We need a pin that stops a screwed joint on a pipe probe from working loose. Each probe has two, so 80 a year.

Take the end face of the outer collar as datum. The collar is of 316 stainless steel, 50 mm outside and 42 mm inside, with a radial M6 x 0.75 hole whose axis is 5 mm from the datum. Inside it sits the screwed part, with a groove all round: centre 4.5 mm from the datum, floor 37.95 mm in diameter and 1.5 mm wide, flanks at 45 degrees.

The pin must bear on the flank farther from the datum, so that it draws the joint tight wherever the thread has stopped. The joint's own thread carries the 1.5 kN tow pull; the pin only prevents turning. It works in sewage and silt, and the rear one is removed at each battery change.

The pin has to push along the joint as well as inward, so its end is a cone that matches the groove's 45 degree flank. The cone tapers from 6 mm to a 1 mm tip. Because the hole sits 0.5 mm farther in than the groove's centre, the cone meets the inner flank first, and the tip stays about 0.25 mm off the groove's floor.

Below the head the pin is 7.5 mm long. With the cone seated, the head stands 1.7 mm clear of the collar, so tightening always loads the cone and never the head. About 3.3 mm of thread is then engaged, over four turns at 0.75 mm pitch. A 1.5 mm relief under the head gives the threading tool room to run out.

The head is a 10 mm round, 4 mm high, with a screwdriver slot across its top. A smooth head, wet with silt, gives fingers no hold, so the pin could be neither tightened nor released reliably. The slot is 1.6 mm wide and 2 mm deep, which leaves 2 mm of head under it, and it is open at both ends, so that the blade scrapes the silt out. The pin is turned in one piece from 316 bar, slotted and then passivated, because it stays wet. The collar's thread is 316 too, and that pair can gall and seize, so the pin's thread is wiped clean and coated with anti-seize paste each time it goes in.

The part in build123d (millimetres):

```python
"""Lock pin. z = 0 is under the head, not at the collar's end face; the tip points down, toward -z."""

import math
from build123d import *

LOCK_HEAD = 10
LOCK_HEAD_T = 4
LOCK_SLOT_W = 1.6                           # for a screwdriver
LOCK_SLOT_DEEP = 2
LOCK_THREAD = 6
LOCK_TIP = 1
LOCK_L = 7.5
LOCK_RELIEF = 1.5


def broken(corners):
    """The outline with its chamfers cut."""
    out = []
    for k, (d, z, *size) in enumerate(corners):
        if not size:
            out.append((d, z))
            continue
        for near in (corners[k - 1], corners[(k + 1) % len(corners)]):
            share = size[0] / math.hypot((near[0] - d) / 2, near[1] - z)
            out.append((d + (near[0] - d) * share, z + (near[1] - z) * share))
    return out


def half_section(corners):
    return Plane.XZ * Sketch([Face(Wire.make_polygon([(d / 2, z, 0) for d, z in broken(corners)]))])


def band(d0, d1, z0, z1):
    """The section of a groove or a ring."""
    return half_section([(d0, z0), (d1, z0), (d1, z1), (d0, z1)])


LOCK_CONE = (LOCK_THREAD - LOCK_TIP) / 2 - LOCK_L
LOCK_OUTLINE = [(0, -LOCK_L), (LOCK_TIP, -LOCK_L), (LOCK_THREAD, LOCK_CONE), (LOCK_THREAD, 0), (LOCK_HEAD, 0, 0.3), (LOCK_HEAD, LOCK_HEAD_T, 0.5), (0, LOCK_HEAD_T)]
LOCK_GROOVES = [(LOCK_THREAD - 1, -LOCK_RELIEF, 0)]
outline = LOCK_OUTLINE
grooves = LOCK_GROOVES
reliefs = ()

with BuildPart() as part:
    revolve(half_section(outline))
    for root, z0, z1 in grooves:
        revolve(band(root, 2 * root, z0, z1), mode=Mode.SUBTRACT)
    for d, z0, z1 in reliefs:
        revolve(band(0, d, z0, z1), mode=Mode.SUBTRACT)
    with Locations((0, 0, LOCK_HEAD_T)):                         # the slot, right across the head
        Box(2 * LOCK_HEAD, LOCK_SLOT_W, 2 * LOCK_SLOT_DEEP, mode=Mode.SUBTRACT)

result = part.part
```
